- One of a pair that folds into the top of a rack and is lifted, together with its partner, in one gloved hand.
- Datum: the pivot axis, with x toward the grip and y along the axis; the rack's closed end is at −y.
- Pivots: two 3 mm spring pins on the axis, crossing slots 9 wide centred at y ±45.5. Slot floors lie 4.5 below the axis.
- Folded, the handle rests on a pocket floor 4 below the axis, from x 35 to 65, and may rise 4 above the axis.
- The partner's axis is 60 away; the grips must meet between them.
- In the hand, the rack should tip a few degrees toward its closed end.
- Load: 105 N at the grip.
- Washed in water, used without grease.
- 2,000 a year.

The folded space is 8 mm high, so the handle is one flat piece of that thickness, milled from 6063-T6 plate and anodised. One outline makes grip and legs together, with no joint to loosen or trap water.

The grip's outer edge lies 56 mm from the pivot at the middle. Four finger grooves of R13 at 20 mm pitch leave it 7 mm deep. Raised to meet its partner, the handle leans 27 degrees, so the pull along the legs is 105 / cos 27° = 118 N. At mid-span the moment is 118 × 91/4 = 2,680 N·mm and the stress about 43 MPa, far below yield. Edges are rounded by 1 mm for the hand.

The grip slants 4 degrees and is farther from the pivot at the closed end, so that end hangs lower when the hand holds the grip level.

Legs are 8 mm wide in the 9 mm slots. Their rounded heels stay within 4 mm of the axis and so clear the floor 4.5 mm below. Bores of 3.2 mm turn freely on the pins.

The model, in build123d:

```python
"""Handle."""

from math import radians, tan
from build123d import *

INSIDE_R = 4.5
BRIDGE_W = 114
LEG_Y = 45.5
PIVOT_BORE = 3.2
HANDLE_T, HANDLE_REACH, HANDLE_R, HANDLE_EDGE, LEG_W, GRIP_SLANT = 8, 56, 8, 1, 8, 4
GRIP_W, FINGERS, FINGER_PITCH, FINGER_R, CUSP_R = 7, 4, 20, 13, 2
HEEL_R = 3


def bore(at, along, d, depth):
    """Cuts a hole in the part that is being built."""
    add(Solid.make_cylinder(d / 2, depth, Plane(at, z_dir=along)), mode=Mode.SUBTRACT)


def handle_outline():
    """The pivot lies on the y axis, the grip toward +x."""
    outer, inner, heel = LEG_Y + LEG_W / 2, LEG_Y - LEG_W / 2, -HEEL_R
    slant = outer * tan(radians(GRIP_SLANT))
    with BuildSketch() as opening:
        with Locations(Location((HANDLE_REACH - GRIP_W - FINGER_R, 0), 180 + GRIP_SLANT)):
            Rectangle(HANDLE_REACH, BRIDGE_W, align=(Align.MIN, Align.CENTER))
            with GridLocations(0, FINGER_PITCH, 1, FINGERS):
                Circle(FINGER_R)
        Rectangle(2 * HANDLE_REACH, 2 * inner, mode=Mode.INTERSECT)
        fillet([v for v in opening.vertices() if abs(v.Y) < inner - 1], CUSP_R)
        fillet([v for v in opening.vertices() if abs(v.Y) > inner - 1], INSIDE_R)
    with BuildSketch() as outline:
        Polygon((heel, -outer), (HANDLE_REACH + slant, -outer), (HANDLE_REACH - slant, outer), (heel, outer), align=None)
        fillet(outline.vertices().sort_by(Axis.X)[-2:], HANDLE_R)
        add(opening.sketch, mode=Mode.SUBTRACT)
    return outline.face()


with BuildPart() as handle:
    extrude(handle_outline(), HANDLE_T / 2, both=True)
    fillet(handle.faces().filter_by(Axis.Z).edges().filter_by(lambda edge: edge.center().X > 0), HANDLE_EDGE)
    with BuildSketch(Plane.XZ):  # round heels clear the floor as the legs swing
        with Locations((-HEEL_R, 0)):
            RectangleRounded(2 * HANDLE_REACH, HANDLE_T, HEEL_R, align=(Align.MIN, Align.CENTER))
    extrude(amount=BRIDGE_W / 2, both=True, mode=Mode.INTERSECT)
    bore((0, -BRIDGE_W / 2, 0), (0, 1, 0), PIVOT_BORE, BRIDGE_W)

result = handle.part
```
